In a levelwind fishing reel this part slides along a turning worm and carries the wire loop that guides the line. Distances are from the worm's axis.

- Worm: 4.45 mm across, between plates 41.5 mm apart. The stroke is 33.1 mm.
- A fixed shield covers the worm: inside radius 3.3 mm above the axis, then straight skirts 6.6 mm apart down to 2.8 mm below. It must keep this part from turning with the worm.
- Pawl: enters from below. Its 3.45 mm round shank reaches from 2.35 to 5.95 mm below the axis and must swivel. An M4 × 0.5 screw cap, 2.5 mm long under its head, retains it.
- Guide: two upright legs of 1.3 mm stainless wire, 3.2 mm apart and 5 mm in front of the axis, fixed for good. Each has a notch in front, 6.2 mm down.
- Always wet; 50,000 a year.

This shape has a saddle, a block and a shelf in one small piece, which suits zinc die casting. It is plated against the wet.

Plates and stroke leave 8.4 mm, so the part is 7.5 mm wide and clears each plate by 0.4 mm. The saddle's 3.15 mm radius fits under the shield. With 1° of draft its flanks come to within 0.1 mm of the skirts, which keeps it upright.

The block reaches 8.5 mm down. That puts the cap's tip 0.05 mm below the pawl, so the pawl swivels without dropping out of the groove. The pawl's 3.5 mm bore, the thread, the worm's bore and the legs' holes are machined after casting.

The legs stand in blind holes that start at a shelf, 4.1 mm down, and end at 7.4 mm. The wall in front of them is only about 0.5 mm thick. Two punch dents drive it into the notches and lock the wire without glue or screws.

The part in CadQuery (millimetres):

```python
"""Carriage. Origin on the worm's axis."""

from math import radians, tan
import cadquery as cq

PLAY = 0.05
WORM_D = 4.5
CARRIAGE_W, CARRIAGE_R, CARRIAGE_FRONT, SHELF, CARRIAGE_DROP = 7.5, 3.15, 6.2, 4.1, 8.5
DENT_W, DENT_H, DENT_DEPTH, DENT_DROP, NOTCH = 1.3, 1, 0.3, 6.2, 0.25
WIRE_D = 1.3
GUIDE_W = 3.2
GUIDE_FRONT = 5
GUIDE_DROP = 7.4
PAWL_D = 3.5
PLUG_THREAD = 4
PLUG_TAPPED = 3.3
PLUG_SINK = 0.4
LEGS_X, DRAFT = (-GUIDE_W / 2, GUIDE_W / 2), 1


def rod(d, z0, z1):
    return cq.Workplane("XY", origin=(0, 0, z0)).circle(d / 2).extrude(z1 - z0)


def drilled(d, z0, z1):
    """A blind hole down to z0, with the drill's point."""
    return (
        cq.Workplane("XZ")
        .polyline([(0, z0 - 0.3 * d), (d / 2, z0), (d / 2, z1), (0, z1)])
        .close()
        .revolve(360, (0, 0, 0), (0, 1, 0))
    )


def dents(front, depth):
    return (
        cq.Workplane("XZ", origin=(0, -front, 0))
        .pushPoints([(x, -DENT_DROP) for x in LEGS_X])
        .rect(DENT_W, DENT_H)
        .extrude(-depth)
    )


machined = True
staked = True

lean = tan(radians(DRAFT))
carriage = (
    cq.Workplane("YZ")
    .moveTo(CARRIAGE_R, 0)
    .threePointArc((0, CARRIAGE_R), (-CARRIAGE_R, 0))
    .lineTo(-CARRIAGE_R - SHELF * lean, -SHELF)
    .lineTo(-CARRIAGE_FRONT + (CARRIAGE_DROP - SHELF) * lean, -SHELF)
    .lineTo(-CARRIAGE_FRONT, -CARRIAGE_DROP)
    .lineTo(CARRIAGE_R + CARRIAGE_DROP * lean, -CARRIAGE_DROP)
    .close()
    .extrude(CARRIAGE_W, both=True)
)
sides = (
    cq.Workplane("XY", origin=(0, 0, -CARRIAGE_DROP))
    .rect(CARRIAGE_W, 3 * CARRIAGE_FRONT)
    .extrude(2 * CARRIAGE_DROP, taper=DRAFT)
)
carriage = carriage.intersect(sides)
carriage = carriage.faces("<Y").edges("not <Z").fillet(0.3)

if machined:
    carriage = (
        carriage
        .cut(cq.Workplane("YZ").circle(WORM_D / 2).extrude(CARRIAGE_W, both=True))
        .cut(rod(PAWL_D, -CARRIAGE_DROP, 0))
        .cut(rod(PLUG_THREAD, -CARRIAGE_DROP, PLUG_TAPPED - CARRIAGE_DROP))
    )
    # takes the cap's unthreaded neck
    carriage = carriage.edges(cq.selectors.NearestToPointSelector((0, 0, -CARRIAGE_DROP))).chamfer(PLUG_SINK)
    for x in LEGS_X:
        hole = drilled(WIRE_D if staked else WIRE_D + PLAY, -GUIDE_DROP, -SHELF)
        carriage = carriage.cut(hole.translate((x, -GUIDE_FRONT, 0)))

if staked:  # two punch dents drive the wall into the notches of the guide's legs
    carriage = carriage.union(dents(GUIDE_FRONT + WIRE_D / 2, NOTCH))
    carriage = carriage.cut(dents(CARRIAGE_FRONT, DENT_DEPTH))

result = carriage
```
